We need a plate to close the front of a welded stack of motor laminations and to centre the front bracket on it. The gap between rotor and stator is only 1 mm, so the bracket must stand true to the stator's bore, whatever welding does to the stack.

From the joint face, with x and y from the motor's axis:
- bracket: 163.98 mm spigot, 2.5 mm high;
- a 4 mm dowel in the bracket at (46, 79), standing out 2.8 mm, for the angle only;
- four M8 rods pass at (-46.5, 79.3) and its quarter turns, and press the joint with 50 kN;
- laminations with their resin skin: 174 mm square, corners hollowed to a radius of 86.5 mm, with two weld seams on each flat, 36.5 mm either side of its middle;
- live coil heads pass through, out to a radius of 76 mm, and need 3 mm of air.

Volume is 3,000 a year.

Accuracy has to come after the welding, so the plate is laser cut from S235 with stock, welded to the stack and only then machined. The stack is set up by its own bore. The joint face, register and dowel hole are cut from there.

The finished plate is 4 mm thick and follows the laminations' outline, with the same bumps for the weld seams. Its register is 164 mm across and 3 mm deep, so the 2.5 mm spigot never bottoms and the outer faces carry the clamping. In the hollow corners 4.5 mm of steel remains outside the register. Below it a 1 mm lip narrows to 158 mm, which keeps 3 mm of air round the coil heads.

The rods get 9 mm holes. The dowel's hole is 4.2 mm, loose enough that the dowel cannot fight the register over the centre.

The model, in OpenSCAD:

```openscad
// End plate. The front one; z = 0 is its joint face.

$fn = 96;

LEAD = 0.5;  // lead-in chamfer of bores, spigots and shaft ends
CLEAR = 9;  // ISO 273 clearance hole for the M8 ties
BODY = 174;
SHOULDER = 53;
SHOULDER_R = 6;
HOLLOW = 86.5;
HOLLOW_R = 15;
// two weld seams along each flat
BEAD_X = 36.5;
BEAD_W = 5.5;
BEAD_H = 1.3;
TIE_XY = [-46.5, 79.3];
DOWEL_XY = [46, 79];
DOWEL_D = 4;
DOWEL_PLAY = 0.2;
SPIGOT_D = 164;
// registers and joint faces are cut after welding, true to the stator's bore
REGISTER_DEPTH = 3;
DOWEL_SINK = 3.2;
ROOM_R = 79;  // room for the coil heads
PLATE_T = 4;
eps = 0.01;

// A point, and the same point in the other three quarters.
function four(x, y) = [[x, y], [-y, x], [-x, -y], [y, -x]];

// The corners of the body's section.
function body_corners() =
    let (
        half = BODY / 2,
        knee = HOLLOW * sqrt(2) - SHOULDER,
        quarter = [[half, SHOULDER], [knee, SHOULDER], [SHOULDER, knee], [SHOULDER, half]]
    )
    [for (k = [0:3]) for (p = quarter) four(p[0], p[1])[k]];

BEAD_R = (pow(BEAD_W, 2) / 4 + pow(BEAD_H, 2)) / (2 * BEAD_H);
BEAD_CENTRES = [for (side = [-1, 1]) each four(BODY / 2 + BEAD_H - BEAD_R, side * BEAD_X)];

module body_section() {
    offset(r = SHOULDER_R) offset(delta = -SHOULDER_R)
        offset(r = -HOLLOW_R) offset(delta = HOLLOW_R)
            polygon(body_corners());
    for (p = BEAD_CENTRES)
        translate(p) circle(BEAD_R);
}

// The spigot's register, with its lead-in, and the opening for the coil heads.
module register() {
    r = SPIGOT_D / 2;
    rotate_extrude($fn = 360)
        polygon([
            [0, -eps],
            [r + LEAD + eps, -eps],
            [r, LEAD],
            [r, REGISTER_DEPTH],
            [ROOM_R, REGISTER_DEPTH],
            [ROOM_R, PLATE_T + eps],
            [0, PLATE_T + eps]
        ]);
}

difference() {
    linear_extrude(PLATE_T) body_section();
    register();
    for (p = four(TIE_XY[0], TIE_XY[1]))
        translate([p[0], p[1], -eps])
            cylinder(h = PLATE_T + 2 * eps, d = CLEAR);
    translate([DOWEL_XY[0], DOWEL_XY[1], -eps])
        cylinder(h = DOWEL_SINK + eps, d = DOWEL_D + DOWEL_PLAY);
}
```
